- Keeps walls off the two propellers on one side of a 90 g quadcopter. One part number must serve both sides.
- Datum: floor midway between the four rotors, x to the side, y along the aircraft.
- Propellers: 63.5 mm discs about (40, ±40), tips between z 26.5 and 29.
- Motor pods above: flat undersides at z 11.7, 14.2 mm across. Each has three hollow studs, 1 mm high, tapering from 3.45 to 3.1 mm, on a 6.6 mm circle at 60°, 180° and 300° from the arm. The arms run toward the body, 35° off the x axis. A 2.4 mm drain hole opens in the middle of each underside.
- Motor screws rise through the studs; their 4.3 mm flanges must seat at z 10.2.
- Room: x to 90, y to ±90, z to 40.
- Knock: 30 N peak at the outer edge.
- Side slides are allowed in this tool.
- 40,000 a year.

The guard needs toughness with little weight, so it is injection moulded in polycarbonate. It is symmetrical front to rear; turned half a turn, it fits the other side.

The rail is a band 8.6 mm high, from z 23.4 to 32, so it spans the blade tips. It has a 1.2 mm web under a crown about 2.2 mm wide, and at rest stands about 3 mm from the discs. It steps inward between the rotors. Slides form its slits.

Two struts run from each pad. They taper from 5.1 mm deep beside the pad to 3 mm at the rail's foot, following the falling bending moment. If only two struts share 30 N, a 2.8 x 2.5 mm section, 9.8 mm below the crown, would see 15 x 9.8 / 2.17 = 68 MPa, above the yield point near 60 MPa. At 3.9 mm deep it sees 15 x 9.8 / 5.8 = 25 MPa. The rail's foot sees the most, 15 x 7.5 / 3.1 = 36 MPa. With four it is 18 MPa. This needs a test.

Stiffness sets the depth between pad and bend. With two struts sharing the knock, these 26 mm would carry about 15 x 17 = 255 N mm. At 3.4 to 3 mm deep the section would be some 7.5 mm⁴, and at a modulus of 2300 MPa turn by 255 x 26 / (2300 x 7.5) = 0.38 rad. At the blades, 14 mm higher, that would move the rail over 5 mm inward, into the propellers. So the struts are 5.1 to 5 mm deep here, some 31 mm⁴, with the added depth below and outside. Their middle lies 1 mm lower, so they turn by 15 x 18 x 26 / (2300 x 31) = 0.10 rad, which is 1.5 mm at the blades. The root and the upright end add some 0.6 mm. The rail then moves about 2 mm, which leaves about 1 mm for its own bending between the struts. That is too little. Along the slit the rail has only some 2.5 mm⁴. Even if the 47 mm from strut to corner were held firmly at both ends, 30 N midway would bend them by 30 x 47³ / (192 x 2300 x 2.5) = 2.8 mm, into the propeller. Before the guard is made, the rail must stand farther out, for which the room leaves 8 mm; the test must cover that too.

Each 13 mm pad has tapered holes that fit round the studs with 0.1 mm of play, and wells that set the screw flanges 1.5 mm below the pod. The side without a strut has no core: one of 2.4 mm would leave walls of only 0.12 to 0.26 mm to the wells beside it, which polycarbonate will not fill. A groove 1 mm wide and 1 mm deep runs across the pad's top from its middle to the rim on that side; without it the pad would shut the pod's drain.

The part in build123d (millimetres):

```python
"""Guard."""

import functools
import math
from build123d import *

ROTOR = 40  # each rotor axis from the middle, both ways
DRAFT = 0.6
ARM_ANGLE = 35  # from the cross axis
POD_D = 15.3
POD_FOOT = 11.7
GROOVE_W = 1  # the drain's way out over the pad, as deep as it is wide
STUD_D = 3.2
STUD_DRAFT = 10
FOOT_PCD = 6.6
LEGS = (60, 180, 300)
MOTOR_FLANGE_D = 4.3
RAIL_TOP, RAIL_H, RAIL_W, RAIL_CROWN, RAIL_LEAN = 32, 8.6, 2.3, 1, 1.4
RAIL_WEB, RAIL_FLARE = 1.2, 1.3  # the band under the crown
RAIL = [(70, 0, 0), (70, 13.4, 5), (78.3, 22, 3), (77.6, 43, 120), (72, 69, 16), (31, 80.3, 0)]
RAIL_END_R = 5
SLIT_Z, SLIT_H, SIDE_SLIT, END_SLIT = 29.2, 1.8, (26, 62.5), (40.5, 64)
STRUTS = [(94.5, 38.6), (-25.5, 41.6)]  # direction from the rotor, and distance to the rail
STRUT_ROOT_W, STRUT_T = 3.8, 2.3
PAD_D, PAD_T, PAD_SEAT_T = 13, 3.5, 1.5
STRUT_DEPTHS = [PAD_T - 0.1, 5.1, 5, 4.6, 3.9, 3, STRUT_T]  # at each section from the pad to the rail; they lessen a knocked rail's way toward the blades
STRUT_RISE = [(7.6, 17.8, 3), (5, 19, 2.9), (3.1, 21.2, 2.8), (2, 24, 2.7), (1.1, 30.3, 2.5)]  # distance short of the rail, z, width
QUARTERS = [(1, -1), (-1, -1), (-1, 1), (1, 1)]
PODS = [Location((sx * ROTOR, sy * ROTOR, 0), math.degrees(math.atan2(-sy * math.sin(math.radians(ARM_ANGLE)), -sx * math.cos(math.radians(ARM_ANGLE))))) for sx, sy in QUARTERS]
FOOT_HOLES = [(FOOT_PCD / 2 * math.cos(math.radians(a)), FOOT_PCD / 2 * math.sin(math.radians(a))) for a in LEGS]


def lean(height, angle=DRAFT):
    return abs(height) * math.tan(math.radians(angle))


def pin(d, root, tip, at=(0, 0), draft=DRAFT):
    """A drafted round boss or core pin, d across at its tip."""
    return Solid.make_cone(d / 2 + lean(tip - root, draft), d / 2, abs(tip - root), Plane((*at, root), z_dir=(0, 0, math.copysign(1, tip - root))))


def turned(profile):
    """A solid of revolution about z through (r, z) points."""
    with BuildPart() as p:
        with BuildSketch(Plane.XZ):
            Polygon(*profile, align=None)
        revolve(axis=Axis.Z)
    return p.part


def strut_line(reach):
    """Distance from the rotor, z and width along a strut, half of STRUT_T under its top."""
    z = POD_FOOT - STRUT_T / 2 - 0.05
    return [(FOOT_PCD / 2 + 0.2, z, STRUT_ROOT_W), (POD_D / 2 + 0.5, z, STRUT_ROOT_W - 0.1)] + [(reach - short, high, wide) for short, high, wide in STRUT_RISE]


def strut(reach):
    line = strut_line(reach)
    ways = [Vector(b[0] - a[0], 0, b[1] - a[1]).normalized() for a, b in zip(line, line[1:])]
    with BuildPart() as p:
        for (r, z, wide), deep, before, after in zip(line, STRUT_DEPTHS, ways[:1] + ways, ways + ways[-1:]):
            with BuildSketch(Plane((r, 0, z), x_dir=(0, 1, 0), z_dir=before + after)), Locations((0, (STRUT_T - deep) / 2)):
                RectangleRounded(wide, deep, 1)
        loft(ruled=True)
    return p.part


def drain_groove():
    """A drafted groove across the pad's top, from under the pod's drain to the rim."""
    half, floor, top = GROOVE_W / 2, POD_FOOT - GROOVE_W, POD_FOOT + 0.1
    more = lean(top - floor)
    with BuildPart() as p:
        with BuildSketch(Plane.YZ):
            Polygon((-half, floor), (half, floor), (half + more, top), (-half - more, top), align=None)
        extrude(amount=PAD_D)
    return p.part


def slit(plane, span, inner, outer):
    """A slit through the rail, drafted toward the slide that forms it."""
    with BuildPart() as p:
        for at in (inner, outer):
            more = 2 * lean(at - inner, 1)
            with BuildSketch(plane.offset(at)), Locations((sum(span) / 2, SLIT_Z)):
                SlotOverall(abs(span[1] - span[0]) + more, SLIT_H + more)
        loft(ruled=True)
    return p.part


def rail_slits(outer=2.2 * ROTOR):
    """The slits in the flank, and that in the rear end; the front end's is its mirror image."""
    flank = [slit(Plane.YZ, (s * SIDE_SLIT[0], s * SIDE_SLIT[1]), RAIL[0][0] - 1, outer) for s in (-1, 1)]
    return flank, slit(Plane.XZ, END_SLIT, -RAIL[4][1] + 1, -outer)


def rail_line():
    with BuildLine() as middle:
        FilletPolyline([row[:2] for row in RAIL], radius=[row[2] for row in RAIL[1:-1]])
    return middle.wire()


@functools.cache
def make_guard():
    foot, crown = RAIL_TOP - RAIL_H, RAIL_TOP - RAIL_CROWN
    flank_slits, end_slit = rail_slits()
    with BuildPart() as half:
        with BuildSketch(Plane.XZ) as section, Locations((RAIL[0][0], 0)):  # a band that leans outward
            Polygon((-RAIL_LEAN - RAIL_WEB / 2, foot), (-RAIL_LEAN + RAIL_WEB / 2, foot), (RAIL_WEB - RAIL_W / 2, crown - RAIL_FLARE), (RAIL_W / 2, crown),
                    (RAIL_W / 2 - 0.05, RAIL_TOP), (-RAIL_W / 2 + 0.1, RAIL_TOP), align=None)
            fillet(section.vertices().group_by(Axis.Y)[-1], 0.7)
            fillet(section.vertices().group_by(Axis.Y)[0], 0.45)
        sweep(path=rail_line())
        # The rail runs on past the strut and ends round
        with BuildSketch(Plane((*RAIL[-1][:2], 0), x_dir=(way := Vector(RAIL[-1][:2]) - Vector(RAIL[-2][:2])), z_dir=way.cross(Vector(0, 0, 1)))):
            with Locations((0, crown - RAIL_H / 2)):
                Rectangle(2 * RAIL_END_R + 2, 2 * RAIL_H)
            with BuildLine() as end:
                FilletPolyline((-2 * RAIL_END_R, foot - 0.1), (-0.4, foot - 0.1), (-0.05, crown), (-0.6, RAIL_TOP + 0.1), (-2 * RAIL_END_R, RAIL_TOP + 0.1), radius=[RAIL_END_R, 1, 0.5])
                Line(end.wire() @ 0, end.wire() @ 1)
            make_face(mode=Mode.SUBTRACT)
        extrude(amount=2 * RAIL_W, both=True, mode=Mode.SUBTRACT)
        add([flank_slits[1], end_slit], mode=Mode.SUBTRACT)
        for angle, reach in STRUTS:
            with Locations(Location((ROTOR, ROTOR, 0), angle)):
                add(strut(reach))
        with Locations(PODS[3]):  # the pad under the pod
            r, z, seat = PAD_D / 2, POD_FOOT - PAD_T, POD_FOOT - PAD_SEAT_T
            add(turned([(0, z), (r - 0.3, z), (r, POD_FOOT - STRUT_T / 2), (r - 0.1, POD_FOOT), (0, POD_FOOT)]))
            add([pin(STUD_D - 0.1, POD_FOOT + 0.1, seat - 0.1, at, STUD_DRAFT) for at in FOOT_HOLES] + [pin(MOTOR_FLANGE_D + 0.3, z - 0.1, seat, at, 2) for at in FOOT_HOLES], mode=Mode.SUBTRACT)
            add(drain_groove(), mode=Mode.SUBTRACT)  # leaves on the side that has no strut
        mirror(about=Plane.XZ)
    return half.part


result = make_guard()
```
